- Receives one RJ45 plug, latch up, in a row of jacks at 16.3 pitch. Datum: middle of its front at board level; y to the rear, z up.
- Plug to IEC 60603-7, centred at z = 8.45: its body reaches up to 6.0 ahead of the latch shoulders, its latch-wide nose 8.3. It pushes with 30 N.
- Eight springs at 1.02 pitch, 0.48 wide, rise from y = 3 to 4 to free tips at y = 13, whose upper edges stand at z = 7.8 to 8.1. Keep them apart and preloaded.
- Their insert enters from behind to y = 2.4: 9.6 wide, 1.95 high, with rails 11.2 across at z = 1.05 to 1.95 and barbs 12.2 across at y = 13 to 15.5. It must snap in. The springs' solder tails hang below it to z = -3, within x = ±3.9 and y = 8.9 to 12.7, and need an open way from behind.
- Board holes of 2.4 at x = ±6.2, y = 7.
- Panel window: lower edge z = 1.2, plate's rear face y = 1.3.
- Metal shield round it: 15.4 wide inside, roof at z = 14.6, with side tabs 2.8 high that need room to spring.
- 720,000 a year; up to 70 °C.

Everything here hangs on where the plug stops. Lips 4.1 apart catch its latch and end at y = 5.3; the stop wall is at 11.5, so the body has 6.2. The nose needs more, so the keyway passes through the wall above the springs.

Below that opening a comb with grooves of 0.58 holds the spring tips down and apart. Its teeth are only 0.7 high, so that the glass-filled PBT fills them, and the grooves open in a V to catch a stray tip.

The insert's barbs overlap the channel by 0.28 a side. Solid walls would be strained hard, so a window of 3.1 x 9.5 in each side leaves a leg behind it that springs aside. The strain is about 1.5 x 1.6 x 0.28 / 8² = 1%, under the 1.5% I allow.

Two pegs of 2.3 carry the push at 3.6 MPa. The foot is cut back 1.6 to clear the panel. One mould slide forms the cavity, another the channel.

CAD program (CadQuery, mm):

```python
"""Jack housing."""

from math import radians, tan
import cadquery as cq

TAIL_L = 3
JACK_W, JACK_H, JACK_D, DRAFT, CORE_R = 15.3, 14.6, 17.5, 0.5, 0.25
NOSE_Z, NOSE_L = 1.6, 1.6  # the nose in the window stands above the jack's foot
NOSE_STEP = ((-JACK_W, JACK_W), (-1, NOSE_L), (0, NOSE_Z))
MOUTH_W, MOUTH_H, MOUTH_Z, STOP_Y = 12.05, 7, 4.95, 11.5
MOUTH_MID = MOUTH_Z + MOUTH_H / 2
KEY_W, KEY_Z, LATCH_W = 6.4, 13.45, 4.1
LIP_Y, ROOF_Y = (2.5, STOP_Y - 6.2), 8.5  # lips that catch the plug's latch, whose shoulders lie 5.8 to 6 behind the front of its body
GROOVE_W, GROOVE_H = 12.9, 3.3  # room in both side walls for the shield's tabs
SLIT, TOOTH_H = 0.58, 0.7  # grooves for the springs; the teeth between them are low, so that glass-filled PBT fills them
SLIT_LEAD = (0.17, 0.4)  # the grooves open in a V, which catches the springs as the insert goes in or a plug comes out
SILL_Y, SILL_T = 3, 0.9  # the springs rise at the sill's toothed end
COMB_T, COMB_Z = 1.2, 7.6  # their tips press up into the comb's grooves
PASS_Z = COMB_Z + COMB_T  # over the comb the plug's nose passes through the stop, which its body meets
PEG_D, PEG_L, PEG_X, PEG_Y = 2.3, TAIL_L + 0.5, 6.2, 7  # the pegs enter the board before the tails
PIN_PITCH = 1.02
PIN_X = [(3.5 - i) * PIN_PITCH for i in range(8)]  # pin 1 stands on the right
INSERT_W = 9.6
INSERT_H = 1.95
INSERT_Y = 2.4
PLAY = 0.1
RAIL_W = 11.2
RAIL_Z = 1.05
RAIL_H = 0.9
BARB_Y = (13, 15.5)
CATCH_Y = (BARB_Y[0] - 3 * PLAY, BARB_Y[1] + 3 * PLAY)  # a window in each side wall takes the rail's barb; the leg behind it springs aside
CATCH_H, CATCH_R, CATCH_DRAFT = 9.5, 0.8, 3
SHIELD_R = 0.2


def block(x, y, z):
    """A box between two values on each axis."""
    return cq.Workplane("XY", origin=(x[0], y[0], z[0])).box(x[1] - x[0], y[1] - y[0], z[1] - z[0], centered=False)


def core(y_from, y_to, *sections):
    """Drafted cores along y; each section is (width, bottom, top) at y_from."""
    cores = cq.Workplane("XY")
    for width, z0, z1 in sections:
        section = cq.Sketch().push([(0, (z0 + z1) / 2)]).rect(width, z1 - z0).reset().vertices().fillet(CORE_R)
        cores = cores.union(cq.Workplane("XZ", origin=(0, y_from, 0)).placeSketch(section).extrude(y_from - y_to, taper=DRAFT))
    return cores


def plug_room():
    """The jack's cavity and tab grooves, and the keyway, which runs on through the stop."""
    room = core(0, STOP_Y, (MOUTH_W, MOUTH_Z, MOUTH_Z + MOUTH_H), (GROOVE_W, MOUTH_MID - GROOVE_H / 2, MOUTH_MID + GROOVE_H / 2))
    return room.union(core(0, STOP_Y + COMB_T, (KEY_W + 2 * PLAY, PASS_Z, KEY_Z + PLAY)))


def grooves(root, way):
    """Section of the springs' eight grooves, which open along way * y."""
    half = [(SLIT / 2, 0), (SLIT / 2, TOOTH_H - SLIT_LEAD[1]), (SLIT / 2 + SLIT_LEAD[0], TOOTH_H), (SLIT / 2 + SLIT_LEAD[0], TOOTH_H + PLAY)]
    outline = [*half, *[(-x, y) for x, y in reversed(half)], half[0]]
    return cq.Sketch().push([(x, root) for x in PIN_X]).polygon(outline, angle=90 - 90 * way).reset()


def insert_room():
    """The channel for insert and springs, its rails, the grooves of sill and comb, and the hollow behind the comb."""
    play = PLAY + (JACK_D - INSERT_Y) * tan(radians(DRAFT))
    room = core(JACK_D, INSERT_Y, (RAIL_W + 2 * play, RAIL_Z - play, RAIL_Z + RAIL_H + play))
    for end, top in ((INSERT_Y, MOUTH_Z - SILL_T + play - PLAY), (SILL_Y + TOOTH_H, MOUTH_Z + 2 * play), (STOP_Y, COMB_Z - TOOTH_H)):
        room = room.union(core(JACK_D, end, (INSERT_W + 2 * play, -1, top)))
    room = room.union(core(JACK_D, STOP_Y + COMB_T, (MOUTH_W, MOUTH_Z + PLAY, KEY_Z + PLAY)))
    sill = cq.Workplane("XY", origin=(0, 0, INSERT_H)).placeSketch(grooves(SILL_Y, 1)).extrude(MOUTH_Z + play - INSERT_H)
    comb = cq.Workplane("XZ", origin=(0, STOP_Y, 0)).placeSketch(grooves(COMB_Z, -1)).extrude(-COMB_T)
    return room.union(sill).union(comb)


def catch_windows():
    """The windows in both side walls, open at the foot and hidden by the shield."""
    return (
        cq.Workplane("XY", origin=(0, sum(CATCH_Y) / 2, 0))
        .rect(JACK_W + 2, CATCH_Y[1] - CATCH_Y[0])
        .extrude(CATCH_H, taper=CATCH_DRAFT)
        .edges(">Z and |X")
        .fillet(CATCH_R)
    )


top_x = JACK_W / 2 - JACK_H * tan(radians(DRAFT))
housing = (
    cq.Workplane("XZ")
    .polyline([(-JACK_W / 2, 0), (JACK_W / 2, 0), (top_x, JACK_H), (-top_x, JACK_H)])
    .close()
    .extrude(-JACK_D)
    .edges(">Z or (<Y exc <Z)")
    .fillet(1.5 * SHIELD_R)
)
housing = housing.cut(plug_room()).cut(insert_room()).cut(catch_windows())
for width, y in ((KEY_W, (0, LIP_Y[0])), (LATCH_W, LIP_Y), (KEY_W, (LIP_Y[1], ROOF_Y))):
    housing = housing.cut(block((-width / 2, width / 2), y, (KEY_Z - 1, JACK_H)))
housing = housing.cut(block(*NOSE_STEP))
pegs = (
    cq.Workplane("XY")
    .pushPoints([(-PEG_X, PEG_Y), (PEG_X, PEG_Y)])
    .circle(PEG_D / 2)
    .extrude(-PEG_L, taper=DRAFT)
)
housing = housing.union(pegs).faces("<Z").edges().chamfer(0.4)

result = housing
```
